Three heated chambers lie one above the other in an aluminium body that is open at the rear. Close them, each sealed from the next, so that opening one does not draw air through the others.

Interfaces, in mm from the body's middle (x) and underside (z):
- End face: 124 wide and 110.5 high, with side walls 3.5 and decks 2.5 thick.
- M3 threads in it at x ±58.5, z 31.5, 67.5 and 103.5. They sit in bosses: over the top 8 of each chamber the side walls are 7 thick. Hexagon standoffs, 5.5 across flats, screw in there and carry a circuit board 6 behind the closure.
- A 4 mm magnet in each drawer's tail stops 1 in front of the closure. A Hall sensor on the board must read it through the closure.

It runs at up to 70 C, with the odd spill of water or ethanol inside. The body orbits at 1.6 g, so it should be light. 300 a year.

The magnet has to be read through the wall, which rules out ordinary steel. Aluminium lets the field pass, and it spreads the body's heat across the chambers' rear ends. It also grows with the aluminium body, so the seal is not sheared.

I take 1.5 mm of 5052 sheet, laser-cut flat and anodised. It weighs about 56 g and adds little to the distance between magnet and sensor.

The plate is 126 x 110.5 mm. It stands 1 mm past each side wall, which gives the bead of sealant an edge to lie against. A bead round each chamber, on walls and decks, seals the three from one another.

Six 3.4 mm holes match the threads. The standoffs clamp the plate while the sealant sets and go on holding it, so the wall needs no screws of its own.

CAD program (CadQuery, mm):

```python
"""Rear wall. It is bonded to the body's rear end with a bead of sealant round each chamber.

X is measured from the body's middle. Y is height, and the body's underside lies at y = 84.5 (RACK_LOW).
"""

import cadquery as cq

RACK_Z = 134
PITCH = 36
LEVELS = [RACK_Z + k * PITCH for k in (-1, 0, 1)]
RACK_W = 124
DECK_T = 2.5
DECK_DOWN = 11
DECKS = [LEVELS[0] - DECK_DOWN + k * PITCH for k in range(4)]  # their upper faces
RACK_LOW = DECKS[0] - DECK_T
RACK_H = 3 * PITCH + DECK_T
MID_Z = RACK_LOW + RACK_H / 2
END_X = 58.5
END_Z = 29
REAR_WALL_T = 1.5
RACK_BOARD_SCREWS = [(x, z + END_Z) for x in (-END_X, END_X) for z in DECKS[:3]]
M3_CLEAR = 3.4

wall = (
    cq.Workplane("XY")
    .center(0, MID_Z)
    .rect(RACK_W + 2, RACK_H)
    .extrude(REAR_WALL_T)
    .edges("|Z")
    .fillet(1)
)
screw_holes = (
    cq.Workplane("XY")
    .pushPoints(RACK_BOARD_SCREWS)
    .circle(M3_CLEAR / 2)
    .extrude(REAR_WALL_T)
)

result = wall.cut(screw_holes)
```
